- Passes the fan's current into the removable dust bin of a cleaning robot.
- Sits in the bin's plastic cover. Datum: the cover's top face.
- Hole: 3.95 mm wide, through to 4 mm below the datum, with a flat recess at the top, 8.2 mm wide and 1.2 mm deep. Round the recess the cover is dished 0.6 mm deep.
- Above: a sprung metal strip 8 mm wide, which slides on from the side each time the bin goes in, and must touch metal only.
- Below: a wire 1.3 mm thick, soldered to the stud's lower end before the stud is pressed in from above. Wire and solder must pass through the hole.
- 1 A at 14.4 V, in a dusty room; the surface must not tarnish.
- Two per robot, so 60,000 a year.

At 60,000 a year a plain round stud with a head is best cold headed from wire. Brass C260 forms well, conducts and solders, and nickel plating keeps the face from tarnishing.

The head is 8 mm wide and 1.2 mm thick. It fills the recess level with the cover's top, so it stands 0.6 mm proud of the dish and the strip rests on metal alone. A 0.3 mm chamfer round the head lets the strip ride up without scraping.

The shank is 4 mm thick, 0.05 over the hole. If it were smooth, that press alone couldn't be trusted to hold it: a moulded hole may come out 0.05 wider, which leaves none, and the plastic slackens with time. So the shank has a straight knurl in the plastic, rolled to 4.15 mm over the ridges, 0.2 over the hole and still 0.15 over a wide one. The knurl is 2.5 mm long. It starts 0.3 mm under the head, to leave room for the rolling dies, and its lower end slopes, to press into the plastic rather than scrape it. The shank is 5.8 mm long: 2.8 mm in the plastic and 3 mm free below for the wire. The wire is soldered to the end face first, because the brass would carry the iron's heat into the plastic and loosen its grip. The shank's tip is chamfered too, to start in the hole. For 1 A the section is far more than enough; grip and handling set the thickness.

The model, in CadQuery:

```python
"""Contact stud."""

import cadquery as cq

STUD_D = 4
STUD_LENGTH = 7
STUD_HEAD = (8, 1.2)
KNURL_D, KNURL_Z = 4.15, (-4, -1.5)  # over the ridges; from the hole's lower end to just under the head
RIDGES, GROOVE = 40, 0.15  # count, and depth of the grooves between them

STUD_PROFILE = [(0, -STUD_LENGTH), (STUD_D / 2 - 0.3, -STUD_LENGTH), (STUD_D / 2, 0.3 - STUD_LENGTH),
                (STUD_D / 2, KNURL_Z[0]), (KNURL_D / 2, KNURL_Z[0] + 0.2), (KNURL_D / 2, KNURL_Z[1]), (STUD_D / 2, KNURL_Z[1]), (STUD_D / 2, -STUD_HEAD[1]),
                (STUD_HEAD[0] / 2, -STUD_HEAD[1]), (STUD_HEAD[0] / 2, -0.3), (STUD_HEAD[0] / 2 - 0.3, 0), (0, 0)]

part = cq.Workplane("XZ").polyline(STUD_PROFILE).close().revolve(360, (0, 0, 0), (0, 1, 0))

grooves = (  # the knurl's grooves
    cq.Workplane("XY", origin=(0, 0, KNURL_Z[0]))
    .polarArray(KNURL_D / 2, 0, 360, RIDGES)
    .polygon(4, 2 * GROOVE)
    .extrude(KNURL_Z[1] - KNURL_Z[0])
)

result = part.cut(grooves)
```
